- Drives the right-hand thruster of a diver's leg frame: 65 N standing still at 3,800 rpm, for about 0.37 N·m.
- Seen from above, the shaft turns clockwise; the water must go down.
- Datum: the underside of a washer, 16 mm across, on the shaft's shoulder.
- Below it the shaft is 8 mm thick for 34 mm, then M6. A nut draws a 12 mm washer up against the end of the 8 mm part.
- A 3 mm pin, 14 mm long, crosses the shaft 5 mm below the datum.
- The propeller runs in a ring of 94 mm bore, from 14 to 47 mm below the datum.
- Sea water to 20 m.
- 20 a year.

Twisted blades at 20 a year suit printing in tough resin: no mould, and the pitch can change after the first tank test.

It has three blades, 92 mm across, which leaves 1 mm to the ring. The pitch is 46 mm. The faces are flat and the backs round, which adds lift. Blades thicken from 1.4 mm at the tip to 4.5 mm near the hub. Each takes up to 22 N, so the root sees roughly 22 x 20 / 29 = 15 MPa. The thrust itself must be proved in a tank.

The hub is 20 mm across and 33.5 mm long, 0.5 mm less than the 8 mm shaft. The nut's washer stops on the shaft's end, so that the resin isn't squeezed and can't creep loose. A hub of 34 mm would have no end play for that: the washer on the shoulder may be 0.2 mm over its thickness, and a print may come out as much too long, and then the nut would squeeze the resin by 0.4 mm. At 33.5 mm, 0.1 mm of play is left even then.

The pin lies in a slot across the top of the hub, 0.5 mm deeper than the pin needs. It therefore carries only torque: about 34 N at each end, or 4 MPa on the resin.

The model, in CadQuery:

```python
"""Right propeller. z runs upward; the datum, where the top of the hub lies, is at z = -19."""

import math
import cadquery as cq

LEAD_IN = 0.4
PROP_SEAT_D = 8
DRIVE_PIN_D, DRIVE_PIN_L, DRIVE_PIN_Z, DRIVE_PIN_PLAY = 3, 14, -24, 0.5  # the pin carries only torque
PROP_D, PROP_HUB_D, PROP_TOP, PROP_END, PROP_Z = 92, 20, -19, -53, -44
PROP_PLAY = 0.5  # the hub ends so far above PROP_END, where the nut's washer stops on the shaft
PROP_PITCH, BLADES, BLADE_EDGE = 46, 3, 0.5  # in its ring 65 N takes about 0.37 N m at 3800 rpm
BLADE = [(6, 16, 5.5), (12, 19, 4.5), (20, 23, 3.5), (30, 26, 2.6), (40, 25, 1.9), (47, 20, 1.4)]  # radius, chord, thickness


def seat(body, d):
    """A hole with its lead-in."""
    return body.faces(">Z").workplane(origin=(0, 0, 0)).cskHole(d, d + 2 * LEAD_IN, 90)


def blade_section(r, chord, thick):
    """A flat face and a round back, set to the pitch."""
    plane = cq.Plane(origin=(r, 0, PROP_Z), xDir=(0, 2 * math.pi * r, PROP_PITCH), normal=(1, 0, 0))
    return (
        cq.Workplane(plane)
        .moveTo(chord / 2, BLADE_EDGE - thick / 2)
        .threePointArc((0, thick / 2), (-chord / 2, BLADE_EDGE - thick / 2))
        .lineTo(-chord / 2, -thick / 2)
        .lineTo(chord / 2, -thick / 2)
        .close()
        .val()
    )


def make_left_propeller():
    """Right-handed: turned anticlockwise from above it drives the water down."""
    disc = (
        cq.Workplane("XY", origin=(0, 0, PROP_Z))
        .circle(PROP_D / 2)
        .extrude(PROP_D / 2, both=True)
        .rotate((0, 0, 0), (0, 0, 1), 180)
    )
    blade = cq.Workplane(obj=cq.Solid.makeLoft([blade_section(*row) for row in BLADE])).intersect(disc)

    low = PROP_END + PROP_PLAY
    propeller = (
        cq.Workplane("XY", origin=(0, 0, low))
        .circle(PROP_HUB_D / 2)
        .extrude(PROP_TOP - low)
        .faces(">Z").edges().fillet(1)
        .faces("<Z").edges().fillet(0.5)  # the lower round stays clear of the blades
    )
    propeller = seat(propeller, PROP_SEAT_D + 0.2)
    for k in range(BLADES):
        propeller = propeller.union(blade.rotate((0, 0, 0), (0, 0, 1), 60 + k * 360 / BLADES))

    slot = (
        cq.Workplane("XY", origin=(0, 0, PROP_TOP))
        .rect(DRIVE_PIN_L + 1, DRIVE_PIN_D + 0.2)
        .extrude(-(PROP_TOP - DRIVE_PIN_Z + DRIVE_PIN_D / 2 + DRIVE_PIN_PLAY))
    )
    return propeller.cut(slot)


left = make_left_propeller()

result = left.mirror("YZ")
```
